Eight spring contacts of an RJ45 socket must be held under a circuit board, at 1.02 mm pitch about the centre line, and their free tips kept apart. Measuring x back from the plug face and z up from the outer face of the cap under the jack, the board's lower face is at z 13.5, 0.8 mm thick, with 1.0 mm holes at x 12.2, 4.75 mm either side of centre. The contacts are 0.48 mm wide and 0.5 mm thick; their legs lie at z 12.6 from x 7.0 back to soldered tails at x 9.1 and 11.2 in turn, and their tips rest at x 11.4, z 7.85 and swing up 1.3 mm and back 0.4 mm. The housing's pocket is 11.9 mm wide at x 1.1, widening 0.5 degree a side, with ledges at z 11.8 and an opening at least 10.1 mm wide between them, which reaches down to z 6.8; behind it the terminal block begins at x 13.2. The plug needs the space ahead of x 11.0, up to z 10.8. Each contact pushes with up to 2.3 N; the part is V-0, one million a year.

Soldering happens with this part in place, so it is PBT with 30% glass, V0, moulded with one slide for the comb.

Each leg is pressed into a groove 0.42 mm wide, 0.06 mm less than the strip, over a floor about 0.8 mm thick. The plate stands 0.4 mm off the board around the tails, to clear the solder pads.

The comb hangs behind the plug's reach, at x 11.0. Its face leans 16 degrees, because the tips move back as they rise. The tips ride in grooves 0.58 mm wide and 0.85 mm deep, with 0.05 mm of play a side. Grooves leave a solid wall behind them, at least 0.45 mm thick, where free-standing teeth would be 0.44 mm wide and easily bent.

Two square pegs, 1.2 mm across corners, crush into the board's round holes. Four small ribs on the plate's edges, 0.03 mm a side too wide for the pocket, centre the contacts on the plug.

CAD program (FreeCAD, mm):

```python
"""Contact bracket."""

import FreeCAD as App
import Part
from FreeCAD import Vector
from math import cos, radians, sin, sqrt, tan

WIDTH = 17.0
DRAFT, PLAY, END_PLAY, EDGE, CRUSH = 0.5, 0.1, 0.15, 0.3, 0.03
SIDES = (1, -1)
PLUG_W = 11.9
PLUG_DEPTH = 11.0
PITCH = 1.02
PIN_Y = {pin: (4.5 - pin) * PITCH for pin in range(1, 9)}
FRONT_WALL = 1.1
LEDGE_Z = 11.8
RIB_LAND = (4.25, 4.75)
OPENING_W = 10.1
OPENING_Z = 6.8
BOARD_Z = 13.5
BOARD_T = 0.8
TONGUE_W = 11.7
BRACKET_END = 13.1
PEG_D = 1.0
PEG_CRUSH = 0.2
GUIDE_W, GUIDE_DEPTH, COMB_X, COMB_Z, COMB_LEAN = 0.58, 0.85, PLUG_DEPTH, (7.85, 10.6), 16
PEGS, CRUSH_X, STAND_OFF, FLOOR_T = [(12.2, s * 4.75) for s in SIDES], (8.0, 12.0), 0.4, 0.85
BRACKET_Z = LEDGE_Z + END_PLAY - PLAY  # the underside of its edges
STRIP_T = 0.5
STRIP_W = 0.48
BEND_R = 1.5
TAIL_X, LEG_Z, LOOP_X, LOOP_Z = {"short": 9.1, "long": 11.2}, 12.6, 3.25, 12.85
RISE = 55
CROWN = 0.5
MID_R = BEND_R + STRIP_T / 2
RISE_L = (LOOP_Z - LEG_Z + MID_R * (2 * cos(radians(RISE)) - 1)) / sin(radians(RISE))
LEG_X = LOOP_X + CROWN + 2 * MID_R * sin(radians(RISE)) + RISE_L * cos(radians(RISE))
KIND = {pin: "short" if pin % 2 else "long" for pin in PIN_Y}
TAIL_AT = {pin: (TAIL_X[KIND[pin]], y) for pin, y in PIN_Y.items()}


def lean(depth, angle=DRAFT):
    return depth * tan(radians(angle))


def comb_face(z):
    """The comb leans as the contacts' tips swing."""
    return COMB_X + lean(z - COMB_Z[0], COMB_LEAN)


def polygon(points):
    return Part.Face(Part.makePolygon(points + points[:1]))


def drafted(corners, z, height):
    """A prism on anticlockwise corners at z, narrowing towards its other end."""
    up = Vector(0, 0, 1)
    base = [Vector(x, y, z) for x, y in corners]
    following = base[1:] + base[:1]
    end = []
    for i, point in enumerate(base):
        a = (point - base[i - 1]).normalize()
        b = (following[i] - point).normalize()
        inset = up.cross(a + b) * (lean(abs(height)) / (1 + a.dot(b)))
        end.append(point + inset + up * height)
    sides = [polygon(list(p)) for p in zip(base, following, end[1:] + end[:1], end)]
    return Part.Solid(Part.Shell([polygon(base[::-1]), polygon(end)] + sides))


seat, half, foot, top = LEG_Z - STRIP_T / 2, TONGUE_W / 2, OPENING_Z + 0.2, BOARD_Z - STAND_OFF
front, under, comb = LEG_X - EDGE, seat - FLOOR_T, OPENING_W / 2 - 0.2

# the plate, with its front corners cut off
bracket = drafted(
    [
        (front, half - 0.5),
        (front, 0.5 - half),
        (front + 0.5, -half),
        (BRACKET_END, -half),
        (BRACKET_END, half),
        (front + 0.5, half),
    ],
    BRACKET_Z,
    BOARD_Z - BRACKET_Z,
)

# crush ribs, each pair a pointed bar across the plate
for x in CRUSH_X:
    tip = PLUG_W / 2 + lean(x - FRONT_WALL) + CRUSH
    root = half - (tip - half) / 2  # the flanks run on into the plate
    ribs = drafted(
        [
            (x, -tip),
            (x + 0.75, -root),
            (x + 0.75, root),
            (x, tip),
            (x - 0.75, root),
            (x - 0.75, -root),
        ],
        BRACKET_Z,
        BOARD_Z - BRACKET_Z,
    )
    bracket = bracket.fuse(ribs)

# the comb, narrowing downwards
comb_block = drafted(
    [(front, -comb), (BRACKET_END, -comb), (BRACKET_END, comb), (front, comb)],
    BRACKET_Z,
    foot - BRACKET_Z,
)
clearance = polygon([
    Vector(x, -WIDTH, z)
    for x, z in [(0, under + PLAY), (comb_face(under), under), (COMB_X, COMB_Z[0]), (COMB_X, 0), (0, 0)]
]).extrude(Vector(0, 2 * WIDTH, 0))
bracket = bracket.fuse(comb_block).cut(clearance)

for pin, y in PIN_Y.items():
    # the leg is pressed into a tight groove, up to its end; the tip rides in a groove of the comb
    groove_w = STRIP_W - 2 * CRUSH
    groove = Part.makeBox(TAIL_AT[pin][0] + PLAY, groove_w, BOARD_Z - seat, Vector(0, y - groove_w / 2, seat))
    guide = polygon([
        Vector(x, y - GUIDE_W / 2, z)
        for x, z in [(COMB_X, COMB_Z[0]), *[(comb_face(z) + GUIDE_DEPTH, z) for z in COMB_Z], (COMB_X, COMB_Z[1])]
    ]).extrude(Vector(0, GUIDE_W, 0))
    bracket = bracket.cut(groove).cut(guide)

# the plate stands off the solder pads
pads = Part.makeBox(TAIL_X["long"] + 0.8, 2 * RIB_LAND[0], BOARD_Z - top, Vector(0, -RIB_LAND[0], top))
bracket = bracket.cut(pads)

# square pegs, whose corners crush in the board's round holes
peg_side = (PEG_D + PEG_CRUSH) / sqrt(2)
pegs = []
for x, y in PEGS:
    peg = Part.makeBox(peg_side, peg_side, BOARD_T - PLAY, Vector(x - peg_side / 2, y - peg_side / 2, BOARD_Z))
    peg_top = max(peg.Faces, key=lambda face: face.CenterOfMass.z)
    pegs.append(peg.makeChamfer(0.15, peg_top.Edges))

result = bracket.multiFuse(pegs).removeSplitter()
Part.show(result)
```
